A bite indicator's arm hangs from this part, which slides on to a plate fixed under the alarm and must come off by thumb at 3 to 20 N, but never by a pull. From the nose of the plate's block, at its underside, the plate's T rail runs from 3.2 mm ahead to 12.5 mm behind; there it is 5.8 mm wide at the neck, 7.8 mm at the foot and 2.9 mm deep, with the foot's top 1.2 mm down, and it narrows forward by 0.7° a side. A notch 2.7 mm wide and 2.6 mm long, with its roof 1.7 mm down, has its front wall 2.3 mm ahead of the nose; there the rail's pointed tip is only 2.5 mm deep. The pivot axis lies 13.7 mm ahead and 68.8 mm down, with a 4.4 mm pin in a fork gap of 10.4 mm. The fork's stop rib has its face 2.2 mm behind the axis and its top 3.7 mm below; it must stop the arm 50° above and 55° below level. Expect 5 N square to the arm, 211 mm from the pivot. Yearly need: 20,000, for outdoor use.

Shoe, bow, eye and latch are one PA6-GF30 moulding, so no joint lies in the load path. It parts in its middle plane, and slides form the rail's channel, the tongue's slot and the button's groove.

The bow is 9 by 4.2 mm. With the arm at its lower stop, the lever to the bow's top is 260 mm: 5 × 260 / 21 mm³ = 62 MPa. A gusset carries this into the shoe.

The eye is 10 mm wide, leaving 0.4 mm of side play, and is reamed to 4.5 mm for the pin. A notch cut round its 7.6 mm hub gives the two stop faces.

The latch is a tongue of 3.6 by 1.4 mm in the shoe's floor. Its square tooth stands 0.6 mm into the rail's notch, so a pull cannot free it. Pressing the button by about 1.1 mm strains the root by 1.5 × 1.4 × 1.1 / 14.1² = 1.2%. The tooth comes free at about 0.75 mm, which takes an estimated 4 N in damp nylon, close to the lower limit of 3 N.

The model, in FreeCAD:

```python
"""Bracket. The origin is on the boss's axis, level with the shoe's underside, and x runs to the rear; the nose of the plate's block, at its underside, is at x 4.5, z 4.8."""

import FreeCAD as App
import Part
from FreeCAD import Vector
from math import acos, cos, degrees, hypot, pi, radians, sin, sqrt, tan

DRAFT, CORE_DRAFT = 1, 0.7
EDGE = 0.3  # the button's edge radius, the reach of the slot below the tongue ahead of it, and the overlaps at the tongue's root and tooth
BLOCK_ROWS = [(4.5, 9.6, 3.8), (7.5, 11.8, 5.5), (11, 12, 5.7), (15, 11.8, 5.2), (18.5, 8.8, 4.6), (22, 5.4, 4), (25.5, 4, 3.5)]  # x, width, height
NOSE_X, BLOCK_END = BLOCK_ROWS[0][0], 17
RAIL_NECK, RAIL_FOOT, RAIL_H, RAIL_LIP, RAIL_PLAY = 5.8, 7.8, 2.9, 1.2, 0.15  # T rail
LEAD_IN = 0.8
BOSS_D, SHOE_W, SHOE_BOTTOM, SHOE_TOP, SHOE_END, SHOE_R = 7.8, 12.4, 0, 4.7, 17.5, 0.5
TAB_X, TAB_TOP, TAB_BLEND, WINDOW_W, WINDOW_TOP = 2.4, 9.2, 2, 7.2, 5.4
SHOE_PLAY, MOUTH_L = 0.1, 1.4
PLATE_Z = SHOE_TOP + SHOE_PLAY
GUSSET_W, GUSSET = 8.6, [(-3.5, -7.5), (4, -2.3), (15, 0.3), (0, 1)]
BUTTON_X, BUTTON_L, BUTTON_W, BUTTON_LOW, BUTTON_TOP, GROOVE_X = -0.3, 1.4, 5.4, 3.3, 5.2, -1.2  # the button is set forward for the thumb
TONGUE_W = 3.6
TONGUE_T = 1.4
TONGUE_ROOT = 14.5
TONGUE_SLOT = 5.6
TOOTH_W, TOOTH_TOP, TOOTH_LAND, TOOTH_L = 2.2, 2.9, 0.5, 2.3
BOW_W, BOW_T, BOW_MID, EYE = 9, 4.2, (-12.3, -25), (-9.2, -64)
EYE_D = 13
EYE_W = 10
EYE_HUB_D = 7.6
PIVOT_BORE = 4.5
SWING_UP, SWING_DOWN = 50, 55
STOP_X, STOP_DROP = 2.2, 3.7  # the stop rib's corner, from the pivot


def at(x, z, y=0):
    return Vector(x, y, z)


def block(x, z, length, width, height):
    """A box that runs to the rear and up from x and z, centred across."""
    return Part.makeBox(length, width, height, at(x, z, -width / 2))


def polygon_face(corners):
    return Part.Face(Part.makePolygon(corners + corners[:1]))


def prism(points, width):
    """A side view's polygon, extruded to the width, centred across."""
    return polygon_face([at(x, z, -width / 2) for x, z in points]).extrude(Vector(0, width, 0))


def flat_sided(sections):
    """A solid through polygons whose matching sides are parallel, with a plane between each pair of sides."""
    faces = [polygon_face(sections[0]), polygon_face(sections[-1])]
    for near, far in zip(sections, sections[1:]):
        for i in range(len(near)):
            faces.append(polygon_face([near[i - 1], near[i], far[i], far[i - 1]]))
    return Part.Solid(Part.Shell(faces))


def lines(points):
    """The sides of a side view's polygon."""
    corners = [at(x, z) for x, z in points]
    return [Part.LineSegment(a, b) for a, b in zip(corners, corners[1:] + corners[:1])]


def arc(centre, start, end):
    """The short arc from start to end."""
    middle = ((start - centre) + (end - centre)).normalize() * (start - centre).Length
    return Part.Arc(start, centre + middle, end)


def rounded(before, corner, after):
    """The arc that rounds a corner of the shoe."""
    u, v = (before - corner).normalize(), (after - corner).normalize()
    half = u.getAngle(v) / 2
    reach = SHOE_R / tan(half)
    centre = corner + (u + v).normalize() * (SHOE_R / sin(half))
    return arc(centre, corner + u * reach, corner + v * reach)


def inward(edge, parameter):
    """The normal to the left of an edge in the side view."""
    tangent = edge.tangentAt(parameter)
    return Vector(-tangent.z, 0, tangent.x)


def drafted(outline, depth, draft):
    """A side view's outline, given counterclockwise, extruded by depth to both sides and narrowing with the draft."""
    edges = [curve.toShape() for curve in outline]
    inset = depth * tan(radians(draft))
    starts, shifts = [], []
    for previous, edge in zip(edges[-1:] + edges[:-1], edges):
        n1 = inward(previous, previous.LastParameter)
        n2 = inward(edge, edge.FirstParameter)
        starts.append(edge.valueAt(edge.FirstParameter))
        shifts.append((n1 + n2) * (inset / (1 + n1.dot(n2))))
    faces = []
    for y in (-depth, depth):
        out = Vector(0, y, 0)
        ends = [start + shift + out for start, shift in zip(starts, shifts)]
        rim = []
        for i, edge in enumerate(edges):
            j = (i + 1) % len(edges)
            if isinstance(edge.Curve, Part.Circle):
                first, last = edge.FirstParameter, edge.LastParameter
                slope = Part.LineSegment(starts[i], ends[i]).toShape()
                faces.append(slope.revolve(edge.Curve.Center, edge.Curve.Axis, degrees(last - first)))
                half = (first + last) / 2
                middle = edge.valueAt(half) + inward(edge, half) * inset + out
                rim.append(Part.Arc(ends[i], middle, ends[j]).toShape())
            else:
                faces.append(polygon_face([starts[i], starts[j], ends[j], ends[i]]))
                rim.append(Part.LineSegment(ends[i], ends[j]).toShape())
        faces.append(Part.Face(Part.Wire(rim)))
    return Part.Solid(Part.Shell(faces))


def eye_disc(diameter, draft):
    """A disc round the eye's centre, narrowing to both sides."""
    depth = EYE_W / 2
    cone = Part.makeCone(diameter / 2, diameter / 2 - depth * tan(radians(draft)), depth, at(*EYE), Vector(0, 1, 0))
    return cone.fuse(cone.mirror(Vector(0, 0, 0), Vector(0, 1, 0)))


def rail_taper(x):
    return (x - BLOCK_END) * tan(radians(CORE_DRAFT))


def t_rail(stations, play=0):
    """The rail, or with play its channel, through stations of x and lead-in. It widens toward the rear; the shoe's lips hang on its foot."""
    sections = []
    for x, ease in stations:
        grow = rail_taper(x) + ease / 2
        neck, foot = (width / 2 + grow + play + ease / 2 for width in (RAIL_NECK, RAIL_FOOT))
        lip, sole = grow - RAIL_LIP, -RAIL_H - grow - play
        half = [(neck, 0), (neck, lip), (foot, lip), (foot, sole)]
        outline = [(-y, z) for y, z in half] + half[::-1]
        sections.append([Vector(x, y, z) for y, z in outline])
    return flat_sided(sections)


def shoe_floor(x):
    """The height of the channel's floor."""
    return PLATE_Z - RAIL_H - RAIL_PLAY - rail_taper(x)


def shoe_channel(end):
    """The rail's channel with its flared mouth, and the window under the tab."""
    stations = [(TAB_X, 0), (SHOE_END - MOUTH_L, 0), (SHOE_END, LEAD_IN), (end, LEAD_IN)]
    window = block(TAB_X, SHOE_TOP, end - TAB_X, WINDOW_W, WINDOW_TOP - SHOE_TOP)
    return t_rail(stations, RAIL_PLAY).translated(Vector(0, 0, PLATE_Z)).fuse(window)


def button_groove(height):
    """The groove in the boss, round the button."""
    floor = shoe_floor(TAB_X)
    return block(GROOVE_X, floor, TAB_X - GROOVE_X, WINDOW_W, height).fuse(
        block(GROOVE_X, floor - TONGUE_T, BUTTON_X - GROOVE_X, TONGUE_SLOT, TONGUE_T)
    )


def tongue_slot(depth):
    """Frees the tongue from the shoe's floor, from below"""
    front = BUTTON_X - EDGE
    floor = shoe_floor(TAB_X)
    flare = depth * tan(radians(CORE_DRAFT))
    sections = []
    for grow, z in ((0, floor), (flare, floor - depth)):
        x1, x2, y = front - grow, TONGUE_ROOT + grow, TONGUE_SLOT / 2 + grow
        sections.append([at(x1, z, -y), at(x2, z, -y), at(x2, z, y), at(x1, z, y)])
    return flat_sided(sections)


def from_pivot(x, y, swing=0):
    """A point given from the eye's centre, swung about it."""
    a = radians(swing)
    return (EYE[0] + x * cos(a) - y * sin(a), EYE[1] + x * sin(a) + y * cos(a))


def bow_section(corner_r):
    """A flat oval: an ellipse cut off at the bow's width, with rounded corners."""
    a, b, side = BOW_W, BOW_T / 2, BOW_W / 2
    # (x, y) is where the corner's arc runs into the ellipse
    x = side - corner_r
    for _ in range(20):
        y = b * sqrt(1 - (x / a) ** 2)
        nx, ny = x / a**2, y / b**2
        x = side - corner_r + corner_r * nx / hypot(nx, ny)
    y = b * sqrt(1 - (x / a) ** 2)
    nx, ny = x / a**2, y / b**2
    flat = y - corner_r * ny / hypot(nx, ny)
    t = acos(x / a)
    half = [
        Part.LineSegment(Vector(side, -flat, 0), Vector(side, flat, 0)).toShape(),
        arc(Vector(side - corner_r, flat, 0), Vector(side, flat, 0), Vector(x, y, 0)).toShape(),
        Part.Ellipse(Vector(0, 0, 0), a, b).toShape(t, pi - t),
        arc(Vector(corner_r - side, flat, 0), Vector(-x, y, 0), Vector(-side, flat, 0)).toShape(),
    ]
    other = [edge.rotated(Vector(0, 0, 0), Vector(0, 0, 1), 180) for edge in half]
    return Part.Face(Part.Wire(half + other))


# Shoe, end tab and cross boss
boss_r = BOSS_D / 2
corners = [at(0, SHOE_BOTTOM), at(SHOE_END, SHOE_BOTTOM), at(SHOE_END, SHOE_TOP), at(NOSE_X, SHOE_TOP), at(NOSE_X, TAB_TOP),
           at(TAB_X + 0.2, TAB_TOP), at(TAB_X, SHOE_BOTTOM + 1)]
centre = at(sqrt((boss_r + SHOE_R) ** 2 - SHOE_R**2), SHOE_BOTTOM - SHOE_R)
arcs = [arc(centre, centre * (boss_r / (boss_r + SHOE_R)), centre + at(0, SHOE_R))]
arcs += [rounded(*three) for three in zip(corners, corners[1:], corners[2:])]
# where the tab meets the boss
up = (corners[-2] - corners[-1]).normalize()
ahead = Vector(-up.z, 0, up.x)
foot = corners[-1] + ahead * TAB_BLEND
along = foot.dot(up)
centre = foot + up * (sqrt(along**2 - foot.dot(foot) + (boss_r + TAB_BLEND) ** 2) - along)
arcs.append(arc(centre, centre - ahead * TAB_BLEND, centre * (boss_r / (boss_r + TAB_BLEND))))
side = []
for bend, following in zip(arcs, arcs[1:]):
    side += [bend, Part.LineSegment(bend.EndPoint, following.StartPoint)]
side += [arcs[-1], Part.Arc(arcs[-1].EndPoint, at(-boss_r, 0), arcs[0].StartPoint)]
bracket = drafted(side, SHOE_W / 2, DRAFT)

# Bow, a flat oval in section
path = Part.Arc(at(0, 0), at(*BOW_MID), at(*EYE)).toShape()
across, forward = Vector(0, 1, 0), path.tangentAt(path.FirstParameter)
section = bow_section(1.5)
section.Placement = App.Placement(Vector(0, 0, 0), App.Rotation(across, forward.cross(across), forward, "ZXY"))
bow = section.revolve(path.Curve.Center, path.Curve.Axis, degrees(path.LastParameter - path.FirstParameter))
bracket = bracket.fuse(bow).removeSplitter()
# The seam round the bow, on the underside of the boss
seam = App.BoundBox(-5, -5, -5, 1, 5, 1)
bracket = bracket.makeFillet(1, [edge for edge in bracket.Edges if seam.isInside(edge.BoundBox)])

# Gusset from the bow to the shoe's underside
bracket = bracket.fuse(drafted(lines(GUSSET), GUSSET_W / 2, DRAFT))

# Eye
bracket = bracket.fuse(eye_disc(EYE_D, DRAFT))
bracket = bracket.cut(Part.makeCylinder(PIVOT_BORE / 2, EYE_W, at(*EYE, -EYE_W / 2), Vector(0, 1, 0)))

# The ends of this notch meet the fork's stop rib
corners = [from_pivot(STOP_X, 0, -SWING_UP), from_pivot(STOP_X, -EYE_D, -SWING_UP), from_pivot(EYE_D, -EYE_D),
           from_pivot(EYE_D, -STOP_DROP, SWING_DOWN), from_pivot(0, -STOP_DROP, SWING_DOWN)]
hub = eye_disc(EYE_HUB_D, CORE_DRAFT)
notch = drafted(lines(corners), EYE_W / 2, -CORE_DRAFT).cut(hub)
bracket = bracket.cut(notch).removeSplitter()
bracket = bracket.cut(shoe_channel(SHOE_END + 1)).cut(button_groove(TAB_TOP)).cut(tongue_slot(BOSS_D))

# Latch: a spring tongue in the floor, with a square tooth for the rail's notch
root, back, top = TONGUE_ROOT + EDGE, BUTTON_X + BUTTON_L, shoe_floor(TAB_X)
tongue = prism(
    [(BUTTON_X, top - TONGUE_T), (TAB_X, top - TONGUE_T), (root, shoe_floor(root) - TONGUE_T), (root, shoe_floor(root)),
     (TAB_X, top), (back, top), (back, BUTTON_LOW), (BUTTON_X, BUTTON_LOW)],
    TONGUE_W,
)
tooth = prism(
    [(TAB_X, top - EDGE), (TAB_X + TOOTH_L + EDGE, top - EDGE), (TAB_X + TOOTH_LAND, TOOTH_TOP), (TAB_X, TOOTH_TOP)],
    TOOTH_W,
)
# Its button stands in front of the tab; pressed down, it frees the plate
button = block(BUTTON_X, BUTTON_LOW, BUTTON_L, BUTTON_W, BUTTON_TOP - BUTTON_LOW)
button = button.makeFillet(EDGE, [edge for edge in button.Edges if edge.BoundBox.ZMin > BUTTON_TOP - EDGE])

result = bracket.fuse(tongue).fuse(tooth).fuse(button).removeSplitter()
Part.show(result)
```
